An ankle therapy machine is set to the patient's leg by a bar that slides 100 mm in a tubular rail. This is the bar on the side without a motor.

All positions are from its front end.
- Front: a socket of 13.05 mm bore, 29 deep, held by two M5 screws from below at 8 and 22 mm.
- It runs in a plastic bush for a 13 mm bar. At the tail a plastic glide, 10 mm long, is held by an M4 x 16 countersunk screw on the bar's axis.
- A fixed M4 screw in the rail points in from the side, its tip 3 mm from the bar's axis. It stands at 75 mm with the bar in and 175 with it out. It must keep the bar from coming out.
- A 4 mm pin, also from the side, locks the length in 20 mm steps. It stands at 48 mm with the bar in.
- Load: 75 N downward, up to 151 mm ahead of the bush's middle.
- 200 a year; wiped with disinfectant.

The load is light: 75 N x 151 mm = 11.3 N m, or 32 x 11,300 / (π x 13³) = 52 MPa in a 13 mm round. Plain stainless 303 bar carries that, drills and taps easily, and needs no plating. It is sawn to 240 mm, so bush and glide are still 99 mm apart, face to face, with the bar fully out.

A groove 4.4 mm wide in one side, from 71 to 177 mm, takes the fixed screw. Its rear end meets the screw at full length. At the other end 2 mm stay free, so the socket seats first. The floor is 2.6 mm from the axis and clears the screw's tip by 0.4.

Six 4.2 mm holes, from 48 to 148 mm, give the 20 mm steps. Groove and holes lie at mid-height, where downward bending costs them least. The M5 cross holes run vertically to meet their screws, and the tail is tapped M4, 8 mm deep.

The part in CadQuery (millimetres):

```python
"""Idler slide: the bar on the side without a motor.

The origin is where the ankle's flexion axis crosses the bar's own, 15 mm ahead of the bar's front end; x runs forward, z up.
"""

import cadquery as cq

PITCH = {2: 0.4, 3: 0.5, 4: 0.7, 5: 0.8, 6: 1, 8: 1.25, 10: 1.5}
RAIL_X = (-256, 44)
ANKLE_X, TRAVEL = 90, 100
SLIDE_D, SLIDE_L, SLIDE_IN = 13, 240, 29
GUIDE_FLANGE_T = 2
GROOVE_W, GROOVE_FLOOR = 4.4, 2.6  # a fixed screw runs in this groove, and keeps the slide in
EYE_TAIL = ANKLE_X - RAIL_X[1] - GUIDE_FLANGE_T
EYE_SCREWS = (-23, -37)


def tap(d, place, depth):
    """Blind tapped hole along x: the thread to depth, the core hole three pitches further."""
    core = round(d - PITCH[d], 1)
    end = depth + 3 * PITCH[d]
    return (
        cq.Workplane("XY", origin=place)
        .polyline([(0, 0), (0, d / 2), (depth, d / 2), (depth, core / 2), (end, core / 2), (end + 0.182 * core, 0)])
        .close()
        .revolve(360, (0, 0), (1, 0))
    )


LOCK_X, LOCK_D, LOCK_PITCH = 27, 4.2, 20  # the locking pin stands LOCK_X ahead of the fixed screw
SLIDE_X = (SLIDE_IN - EYE_TAIL - SLIDE_L, SLIDE_IN - EYE_TAIL)  # from the flexion axis
SLIDE_RUN, GLIDE_THREAD = (-ANKLE_X - TRAVEL, -ANKLE_X), 8  # the stretch that passes the fixed screw
IDLER_SLIDE_SCREWS = [(x, 0) for x in EYE_SCREWS]
LOCK_HOLES = [(LOCK_X - ANKLE_X - out, 0) for out in range(0, TRAVEL + 1, LOCK_PITCH)]


def slide_groove():
    """Its inner end meets the M4 stop screw at full length; at the other, the socket seats first."""
    return (
        cq.Workplane("XZ", origin=(sum(SLIDE_RUN) / 2 + 1, -GROOVE_FLOOR, 0))
        .slot2D(TRAVEL + 4 + 2, GROOVE_W)
        .extrude(SLIDE_D / 2)
    )


def slide_bar():
    return (
        cq.Workplane("YZ", origin=(SLIDE_X[0], 0, 0))
        .circle(SLIDE_D / 2)
        .extrude(SLIDE_L)
        .cut(slide_groove())
        .cut(tap(4, (SLIDE_X[0], 0, 0), GLIDE_THREAD))
    )


screw_holes = cq.Workplane("XY").pushPoints(IDLER_SLIDE_SCREWS).circle(5 / 2).extrude(SLIDE_D, both=True)
lock_holes = cq.Workplane("XZ").pushPoints(LOCK_HOLES).circle(LOCK_D / 2).extrude(SLIDE_D, both=True)

result = slide_bar().cut(screw_holes).cut(lock_holes)
```
